Datum: carriage centre (x), middle of the fork shanks (y, rearward), forks' underside (z); mm.
- Job: upper cross member of a welded fork carriage; it also guides the tops of two sliding forks.
- Side plates, 30 thick, outer faces at x ±560, end under it at z 586.
- Mast plates at x ±167 to ±192 meet its rear at y 162 and its top at z 636.
- Each side has a roller, 62 diameter, upright axis at y 120, z 584 to 609, screw head up to 614. It travels x 150 to 470.
- The roller pushes forward with 17 kN on a hard strip 376 x 16 x 8: running face y 89, centre x 310, z 596.5, M5 threads 178 either side.
- Pushed rearward with 4.5 kN, it must be caught after about 1 mm.
- Box stands: M8 from above at x -438, -288, -138 (y 90) and 250, 410 (y 98).
- Top support, which holds the forks' upper guide bar: welded under the middle, x ±30, with a tongue up the front to z 624.
- Cable channel on the front: M5 at x ±520, z 611. Cable clips in it: M4 at x -60 and 45, z 618.5.
- Cable clips on top: M4 at x 100 and 452 (y 77), 140 (y 83), 120 (y 120) and 105, 255, 445 (y 147.5).
- Sensor leads rise through the beam at x ±524, y 94: holes of 8.
- 200 a year.

The beam must take 17 kN forward at x 470, which is 278 mm outside the mast plate: 4.7 kNm. I use bright S355 bar, 100 x 50, so the long faces need no milling.

The rollers run inside the beam, in two pockets milled from below, each 404 x 71 x 30. The length covers 320 of travel plus the roller's 62, with 11 spare at each end. The strip is screwed to the front wall from outside. The rear wall stands at y 152, 1 mm behind the roller, and catches it when the load reverses.

A pocket leaves a 20 mm roof, a 19 mm front wall and a 10 mm rear wall. That section has a modulus of about 60 cm³, so the stress is near 80 MPa against a yield of 335. The stands' M8 threads lie over the pockets, so they stop at 14 deep. The ends step down 20 mm over the side plates.

CAD program (build123d, mm):

```python
"""Top beam."""

from build123d import *

PITCH = {3: 0.5, 4: 0.7, 5: 0.8, 6: 1, 8: 1.25, 10: 1.5, 12: 1.75}  # ISO 261 coarse
CORE = {3: 2.5, 4: 3.3, 5: 4.2, 6: 5, 8: 6.8, 10: 8.5, 12: 10.2}  # tap drills
CLEAR = {3: 3.4, 4: 4.5, 5: 5.5, 6: 6.6, 8: 9, 10: 11, 12: 13.5}  # ISO 273 medium
TAP_DEPTH = {3: 8, 4: 9, 5: 11, 6: 12, 8: 16, 12: 24}  # of blind threads
SUNK = 2.25  # countersink for ISO 10642, in diameters
FORK_CLOSED, FORK_STROKE = 150, 320  # a fork's centre from the middle, and how far it opens from there
FRAME_W, SIDE_T = 1120, 30
INNER_X = FRAME_W / 2 - SIDE_T
BEAM_FRONT, BEAM_BACK = 62, 162  # top beam
LOW_FRONT = 92
BEAM_Y = (BEAM_FRONT + BEAM_BACK) / 2
TOP_LOW, TOP_HIGH = 586, 636
TOP_END_HIGH = 616  # the top beam steps down over the side plates
TOP_Z = (TOP_LOW + TOP_HIGH) / 2
TROUGH_SCREWS = [(-520, TOP_Z), (520, TOP_Z)]
LOOP_X, LOOP_Y, LOOP_HOLE, LOOP_MOUTH = 524, 94, 8, 10  # the leads of transducers and end switches rise through the top beam
FOLLOWER = (25, 62, 25)
CARRIER_FOOT, CARRIER_TOP = 253, TOP_LOW - 2  # one roller stands on each of these faces, so it has no load to share
TRACK_T = 8
TRACK_X, TRACK_SCREW = FORK_CLOSED + FORK_STROKE / 2, 178  # a track's middle, and its screws from there
TRACK_Y, TRACK_Z = (LOW_FRONT - TRACK_T, 89), (CARRIER_FOOT - FOLLOWER[2] / 2, CARRIER_TOP + FOLLOWER[2] / 2)  # running faces
RACE, RACE_R = (404, 71, 30), 12  # pocket for an upper track and its roller in the top beam's underside; its rear wall stops the roller when a fork's tip is pushed up
RACE_Y, ROOF_TAP = TRACK_Y[1] - TRACK_T + RACE[1] / 2, 14  # and the depth of the M8 threads over it
LEAD_D, MAIN_D, MOTOR_LEAD_D = 5, 6, 9  # leads of the forks and the lift; of the transducers and the supply; of the fork motors
CLIP_BAND = 1.2
CLIP_ARM, CLIP_LIE = ({d: d / 2 + more for d in (LEAD_D, MAIN_D, MOTOR_LEAD_D)} for more in (8, CLIP_BAND))  # a cable's axis from the screw and from the face
TROUGH_LEAD_Z = 629  # the right fork's lead passes over the top support
TROUGH_CLIPS = [(x, TROUGH_LEAD_Z - CLIP_ARM[LEAD_D]) for x in (-60, 45)]
BEAM_LANES, MOTOR_LANE = (66, 94, 109), 135  # on the top beam: the right transducer's lead, 24 V and 48 V; the upper motor's lead
BEAM_CLIPS = [(x, BEAM_LANES[lane] + side * CLIP_ARM[MAIN_D], side) for x, lane, side in ((452, 0, 1), (100, 0, 1), (140, 1, -1), (120, 2, 1))]
MOTOR_CLIPS_X = (445, 255, 105)
BOX_X = -288
STAND_SCREWS = [(BOX_X + x, 90) for x in (-150, 0, 150)]
CASE_STAND_SCREWS = [(250, 98), (410, 98)]
TRACK_SCREWS_X = [side * TRACK_X + k * TRACK_SCREW for side in (-1, 1) for k in (-1, 1)]
TOP_CLIPS = [(x, y) for x, y, _ in BEAM_CLIPS] + [(x, MOTOR_LANE + CLIP_ARM[MOTOR_LEAD_D]) for x in MOTOR_CLIPS_X]
RIGHT = (1, 0, 0)
REAR = (0, 1, 0)
FRONT = (0, -1, 0)
UP = (0, 0, 1)
DOWN = (0, 0, -1)
HANG = (Align.CENTER, Align.CENTER, Align.MAX)


def facing(point, way):
    """A place whose z axis points along way."""
    return Plane(point, x_dir=REAR if abs(way[0]) == 1 else RIGHT, z_dir=way).location


def drilled(points, way, d, depth):
    with Locations(*[facing(p, way) for p in points]):
        Cylinder(d / 2, depth, align=HANG, mode=Mode.SUBTRACT)


def tapped(points, way, d, depth=None):
    """Blind threads, with two pitches of the tap drill's hole below them."""
    depth = depth or TAP_DEPTH[d]
    drilled(points, way, d, depth)
    drilled(points, way, CORE[d], depth + 2 * PITCH[d])


def sunk(points, way, d, mouth, depth):
    """Holes with a 90 degree countersink or lead-in."""
    drilled(points, way, d, depth)
    with Locations(*[facing(p, way) for p in points]):
        Cone(d / 2, mouth / 2, (mouth - d) / 2, align=HANG, mode=Mode.SUBTRACT)


def outline(plane, corners):
    """A polygon on a plane; a corner's third number is its radius."""
    with BuildSketch(plane) as sketch:
        with BuildLine():
            Polyline([c[:2] for c in corners], close=True)
        make_face()
        for u, v, radius in [c for c in corners if len(c) == 3]:
            fillet(sketch.vertices().sort_by_distance((u, v, 0))[0], radius)
    return sketch.sketch


def mirrored(half):
    return [*half, *[(-c[0], *c[1:]) for c in half[::-1]]]


def races():
    with BuildSketch(Plane.XY.offset(TOP_LOW)) as pockets:
        with Locations((-TRACK_X, RACE_Y), (TRACK_X, RACE_Y)):
            RectangleRounded(*RACE[:2], RACE_R)
    return pockets.sketch


half = [(FRAME_W / 2, TOP_LOW), (FRAME_W / 2, TOP_END_HIGH), (INNER_X, TOP_END_HIGH), (INNER_X, TOP_HIGH)]
with BuildPart() as beam:
    extrude(outline(Plane.XZ.offset(-BEAM_Y), mirrored(half)), (BEAM_BACK - BEAM_FRONT) / 2, both=True)
    extrude(races(), RACE[2], dir=UP, mode=Mode.SUBTRACT)
    sunk([(x, BEAM_FRONT, TRACK_Z[1]) for x in TRACK_SCREWS_X], FRONT, CLEAR[5], 5 * SUNK, TRACK_Y[1] - BEAM_FRONT)
    for z, way in ((TOP_HIGH, UP), (TOP_LOW, DOWN)):
        sunk([(x, LOOP_Y, z) for x in (-LOOP_X, LOOP_X)], way, LOOP_HOLE, LOOP_MOUTH, (TOP_HIGH - TOP_LOW) / 2)
    tapped([(x, y, TOP_HIGH) for x, y in TOP_CLIPS], UP, 4)
    tapped([(x, y, TOP_HIGH) for x, y in STAND_SCREWS + CASE_STAND_SCREWS], UP, 8, ROOF_TAP)
    tapped([(x, BEAM_FRONT, z) for x, z in TROUGH_SCREWS], FRONT, 5)
    tapped([(x, BEAM_FRONT, z) for x, z in TROUGH_CLIPS], FRONT, 4)

result = beam.part
```
